- A roof-shaped rib stands in an air duct, below a filter, and sheds drops to both sides of some gas sensors. This part closes the gap over the rib's edge.
- Datum: middle of the duct; X up, Y across.
- The rib's edge is about 1.3 mm thick. Its centre line runs from (76.7, 0) down to (66.7, ±24).
- A flat steel sheet lies 2 mm above that edge. The duct leans, so this sheet is the low wall and water runs down it toward the sensors.
- The filter's rail begins at X 82. The nearest sensor port ends at X 42.
- The sheet comes off for service.
- Damp air with ammonia; silicone is not allowed near the sensors.
- Yearly need: 1,000.

Water runs on the sheet itself, so an open gap of 2 mm would let it pass over the rib and reach the sensors. The gap has to be filled all along the rib.

I use soft closed-cell EPDM foam, 3 mm thick, so the sheet squeezes it by a third without bowing. It carries its own adhesive and sticks to the sheet, and comes away with it.

The piece is a single chevron, die cut, because two straight strips would meet at the apex, where the drops divide. It is about 5.8 mm wide on an edge of 1.3 mm, which forgives 2 mm of error in sticking it on. It runs just past both tips of the rib, and its apex ends at about X 79.8, clear of the filter's rail. The corners are rounded to 1 mm.

The part in FreeCAD (millimetres):

```python
"""Roof gasket."""

import math

import FreeCAD as App
import Part
from FreeCAD import Vector

BAFFLE_APEX, BAFFLE_TIP, BAFFLE_T = 78, (68, 24), 2.6
STRIP_W, STRIP_T = 6, 3


def roof_outline(grow=0):
    (x, y), apex = BAFFLE_TIP, BAFFLE_APEX
    slope = (apex - x) / y
    shift = grow * math.hypot(1, slope)  # along x, for a sloping side moved out by grow
    outer, inner = apex + shift, apex - BAFFLE_T - shift
    end = y + grow
    run = end * slope
    points = [
        Vector(outer - run, -end, 0),
        Vector(outer, 0, 0),
        Vector(outer - run, end, 0),
        Vector(inner - run, end, 0),
        Vector(inner, 0, 0),
        Vector(inner - run, -end, 0),
    ]
    return Part.Face(Part.makePolygon(points + points[:1]))


plan = roof_outline((STRIP_W - BAFFLE_T) / 2)
gasket = plan.extrude(Vector(0, 0, STRIP_T))
corners = [e for e in gasket.Edges if e.BoundBox.ZLength > STRIP_T / 2]
gasket = gasket.makeFillet(1, corners)

result = gasket
Part.show(result)
```
